Just below each knee of a walking exoskeleton, a padded shell in front of the shin keeps the leg from buckling, and this part carries it from the drive unit beside the leg; 200 a year, one shape for left and right. The unit offers a flat face 62 mm wide with four M4 threads, 26.6 mm before and behind its middle and 15 mm above and below. From that middle, the shell's slide lies flat 53 mm inward, with a 6.6 mm slot whose end centres are 100 and 128 mm ahead, and must shift at least 7 mm each way on two M6 screws; a calf strap's anchor needs two M4 threads, 13 mm before and behind the middle, and the shin pushes the shell forward with 490 N, 60 mm inward of the face.

The load has to step inward from the unit to the front of the shin, so the arm is a strip with two opposite right-angle bends. It is laser-cut from 6 mm 5052-H32, an alloy that bends well, and 44 mm high throughout. The inside radii are 19.5 and 7.5 mm; the second, 1.25 times the thickness, is tight and needs a trial bend.

The push acts 57 mm from the middle of the strip on the unit: 490 × 0.057 = 28 N m. The weakest section runs through a pair of countersunk M4 holes, where about 184 mm³ is left. That gives 152 MPa against a yield near 193, so a 5 mm strip would yield.

The M4 heads are sunk, since the leg is on that side. The two M6 threads sit 108 and 120 mm ahead, which lets the slide move 8 mm each way. The nearer hole starts only 5 mm from the second bend, which would pull it out of round, so both are drilled and tapped after bending. Every hole is symmetrical about mid-height, so the arm serves the other leg upside down.

The part in build123d (millimetres):

```python
"""Knee arm, as on the left leg: X outward, Y backward, Z up.
The unit's flat face is at X = -16, with its middle at Y = 0, Z = 0."""

import math
from collections import namedtuple
from build123d import *

GUIDE_T = 16
RAIL_X = 26.6  # the unit's M4 threads, before and behind its middle
MOUNT_PITCH = 30
ARM_T = 6
ARM_H = 44
ARM_X, ARM_TAB_X = -GUIDE_T - ARM_T / 2, -66
KNEE_ARM = [(ARM_X, 34), (ARM_X, -90, 22.5), (ARM_TAB_X, -90, 10.5), (ARM_TAB_X, -128)]
SLIDE_BOLT_Y = (-108, -120)
ANCHOR_PITCH = 26
PITCH = {3: 0.5, 4: 0.7, 5: 0.8, 6: 1, 8: 1.25, 10: 1.5}
CLEARANCE = {3: 3.4, 4: 4.5, 5: 5.5, 6: 6.6}


def tan(degrees):
    return math.tan(math.radians(degrees))


def turned(profile):
    """A solid of revolution about Z through (radius, z) points."""
    return Solid.revolve(Face(Wire.make_polygon([(r, 0, z) for r, z in profile])), 360, Axis.Z)


def slab(face, z0, z1, plane=Plane.XY):
    return Solid.extrude(plane.offset(z0) * face, plane.z_dir * (z1 - z0))


Bore = namedtuple("Bore", "at way d depth through thread thread_depth sink reamed", defaults=(True, 0, 0, 0, False))


def clear(at, way, m, depth, sunk=False):
    """A clearance hole for a screw; the countersink takes an ISO 10642 head."""
    return Bore(at, way, CLEARANCE[m], depth, sink=2.24 * m * sunk)


def tapped(at, way, m, depth, through=True):
    core = round(m - PITCH[m] + 0.001, 1)
    return Bore(at, way, core, depth if through else depth + 3 * PITCH[m], through, m, depth)


def drill(holes):
    """Takes the holes out of the part that is being built."""
    tools = []
    for hole in holes:
        r, mouth = hole.d / 2, (hole.thread or hole.d) / 2
        side = [(hole.sink / 2, -0.01), (hole.sink / 2, 0), (mouth, hole.sink / 2 - mouth)] if hole.sink else [(mouth, -0.01)]
        if hole.through:
            side += [(mouth, hole.depth + 0.01), (0, hole.depth + 0.01)]
        else:
            side += [(mouth, hole.thread_depth), (r, hole.thread_depth)] * bool(hole.thread)
            side += [(r, hole.depth), (0, hole.depth + r / tan(59))]
        tools.append(Plane(hole.at, z_dir=hole.way).location * turned([(0, -0.01), *side]))
    add(tools, mode=Mode.SUBTRACT)


Run = namedtuple("Run", "x y heading length curve")
Strip = namedtuple("Strip", "runs thick edges")


def point_on(run, s, aside=0):
    """The place and heading at a distance along a run, moved aside to its left."""
    heading = run.heading + run.curve * s
    if run.curve:
        x = run.x + (math.sin(heading) - math.sin(run.heading)) / run.curve
        y = run.y - (math.cos(heading) - math.cos(run.heading)) / run.curve
    else:
        x, y = run.x + s * math.cos(heading), run.y + s * math.sin(heading)
    return x - aside * math.sin(heading), y + aside * math.cos(heading), heading


def edge_of(run):
    start, middle, end = (point_on(run, run.length * f)[:2] for f in (0, 0.5, 1))
    return Edge.make_three_point_arc(start, middle, end) if run.curve else Edge.make_line(start, end)


def course(corners, closed=False):
    """The runs from the first point to the last, round corners given as (x, y, radius)."""
    headings = [math.atan2(b[1] - a[1], b[0] - a[0]) for a, b in zip(corners, corners[1:])]
    runs, here = [], corners[0][:2]
    for (x, y, *radius), heading, onward in zip(corners[1:], headings, headings[1:] + headings[-1:]):
        turn = (onward - heading + math.pi) % math.tau - math.pi
        radius = radius[0] if radius else 0
        ahead = (x - here[0]) * math.cos(heading) + (y - here[1]) * math.sin(heading)
        runs.append(Run(*here, heading, ahead - radius * math.tan(abs(turn) / 2), 0))
        if radius:
            runs.append(Run(*point_on(runs[-1], runs[-1].length), radius * abs(turn), math.copysign(1 / radius, turn)))
        here = point_on(runs[-1], runs[-1].length)[:2]
    return runs[1:-1] + [runs[-1]._replace(length=runs[-1].length + runs[0].length)] if closed else runs


def beside(runs, aside):
    return [Run(*point_on(r, 0, aside), r.length * (1 - r.curve * aside), r.curve / (1 - r.curve * aside)) for r in runs]


def length_of(runs):
    return sum(run.length for run in runs)


def place_on(runs, s, aside=0):
    for run in runs[:-1]:
        if s <= run.length:
            return point_on(run, s, aside)
        s -= run.length
    return point_on(runs[-1], s, aside)


def strip_solid(strip):
    """A strip of one height is extruded; one whose edges rise and fall is lofted, run by run."""
    runs, half, total = strip.runs, strip.thick / 2, length_of(strip.runs)
    if not callable(strip.edges):
        ends = [Edge.make_line(place_on(runs, s, half)[:2], place_on(runs, s, -half)[:2]) for s in (0, total)]
        sides = [edge_of(run) for aside in (half, -half) for run in beside(runs, aside)]
        return slab(Face(Wire(ends + sides)), *strip.edges)
    lofts = []
    for run in (run for run in runs if run.length > 0.01):
        count, sections = max(round(run.length / 7), 6), []
        for s in (run.length * k / count for k in range(count + 1)):
            low, high = strip.edges(*point_on(run, s)[:2])
            left, right = (point_on(run, s, aside)[:2] for aside in (half, -half))
            sections.append(Wire.make_polygon([(*left, low), (*right, low), (*right, high), (*left, high)]))
        lofts.append(Solid.make_loft(sections))
    return lofts[0].fuse(*lofts[1:]) if lofts[1:] else lofts[0]


MOUNTS = [(x, z) for x in (-RAIL_X, RAIL_X) for z in (-MOUNT_PITCH / 2, MOUNT_PITCH / 2)]
OUTWARD = (1, 0, 0)
ANCHOR_HOLES = [(-ANCHOR_PITCH / 2, 0), (ANCHOR_PITCH / 2, 0)]
ARM_STRIP = Strip(course(KNEE_ARM), ARM_T, (-ARM_H / 2, ARM_H / 2))
ARM_HOLES = [*[clear((ARM_X - ARM_T / 2, y, z), OUTWARD, 4, ARM_T, sunk=True) for y, z in MOUNTS],
             *[tapped((ARM_X - ARM_T / 2, y, z), OUTWARD, 4, ARM_T) for y, z in ANCHOR_HOLES],
             *[tapped((ARM_TAB_X - ARM_T / 2, y, 0), OUTWARD, 6, ARM_T) for y in SLIDE_BOLT_Y]]
strip = ARM_STRIP
holes = ARM_HOLES

with BuildPart() as piece:
    add(strip_solid(strip))
    if holes:
        drill(holes)

result = piece.part
```
